Design the top of a robot's column, on which the housing of the first joint stands. Taking the mounting face and the column's axis as datum, the housing has four holes for M6 screws at ±37, ±41 mm, with 13 mm of screw left below the face, and two Ø5 dowels at (26, 44) and (−26, −44). A 3.4 mm cable comes up 40.2 mm off the axis. Below, an S235 tube, Ø139.7 × 4 and bored to Ø134 for 16 mm, ends 54 mm under the face. The joint tilts the face with 140 N m and twists it with 110. The face must end up square to the column. Quantity: 50 a year.

It is welded to the tube, so I turn it from S235. A plug of Ø133.9, 6 mm long, centres it, and a flared neck runs from the tube's diameter into a 28 mm rim of Ø227.

The bore is 88 mm, because the cable passes 40.2 mm off the axis and needs about 42. Below the face an 18 mm web remains, and under it the head is hollowed to 122 mm. This saves steel and lets every hole go right through.

The M6 threads take all 13 mm of screw, over twice the diameter. Tilting across a corner loads one with up to 140 / 0.11 = 1.3 kN. If friction failed, the twist would put 110 / (2 × 0.051) = 1.1 kN on each dowel, or 55 MPa in shear. The dowels are pressed in here. The top face keeps 1 mm until after welding, then it is faced and drilled.

CAD program (FreeCAD, mm):

```python
"""Column head."""

import math

import FreeCAD as App
import Part
from FreeCAD import Vector

LEAD = 0.5
TIGHT = 0.02


def corners(x, y):
    return [(x, y), (-x, y), (-x, -y), (x, -y)]


TUBE_D = 139.7
TUBE_SEAT = (134, 16)  # bored in both ends, wider than any bore that the standard allows
PLUG_R = TUBE_SEAT[0] / 2 - 0.05
HEAD_R, HEAD_T, HEAD_H, HEAD_SPIGOT = 113.5, 28, 54, 6
HEAD_BORE, HEAD_WEB, HEAD_ROOM = 88, 18, 122
HOUSING_BOLTS, HOUSING_DOWELS = corners(37, 41), [(26, 44), (-26, -44)]
BIG_DOWEL_D = 5


def section(points):
    """The half section of a round piece through (r, z) corners. A third number rounds that corner, or bevels it if negative."""
    places = [Vector(p[0], 0, p[1]) for p in points]
    turns = []
    for i, p in enumerate(points):
        corner = places[i]
        if len(p) == 2:
            turns.append([corner])
            continue
        size = p[2]
        back = (places[i - 1] - corner).normalize()
        ahead = (places[(i + 1) % len(places)] - corner).normalize()
        if size > 0:
            half = back.getAngle(ahead) / 2
            setback = size / math.tan(half)
            middle = corner + (back + ahead).normalize() * (size / math.sin(half) - size)
            turns.append([corner + back * setback, middle, corner + ahead * setback])
        else:
            turns.append([corner - back * size, corner - ahead * size])
    edges = []
    for i, turn in enumerate(turns):
        edges.append(Part.LineSegment(turns[i - 1][-1], turn[0]).toShape())
        if len(turn) == 3:
            edges.append(Part.Arc(*turn).toShape())
        elif len(turn) == 2:
            edges.append(Part.LineSegment(*turn).toShape())
    return Part.Face(Part.Wire(edges))


def drill(shape, points, d, start, end):
    """Round holes at points of the XY plane, between two heights above it."""
    holes = [Part.makeCylinder(d / 2, abs(end - start), Vector(x, y, min(start, end))) for x, y in points]
    return shape.cut(holes)


def column_head_section():
    return section([(HEAD_BORE / 2, 0, -1), (HEAD_R, 0, 1.5), (HEAD_R, -HEAD_T, 3),
                    (TUBE_D / 2 + 2.5, -HEAD_T - 4.5, 15), (TUBE_D / 2, -HEAD_H),
                    (PLUG_R, -HEAD_H), (PLUG_R, -HEAD_H - HEAD_SPIGOT, -1), (HEAD_ROOM / 2, -HEAD_H - HEAD_SPIGOT, -LEAD),
                    (HEAD_ROOM / 2, -HEAD_WEB, 1), (HEAD_BORE / 2, -HEAD_WEB, -1)])


head = column_head_section().revolve(Vector(0, 0, 0), Vector(0, 0, 1), 360)
head = drill(head, HOUSING_BOLTS, 6, 0, -HEAD_WEB)
head = drill(head, HOUSING_DOWELS, BIG_DOWEL_D - TIGHT, 0, -HEAD_WEB)

result = head
Part.show(result)
```
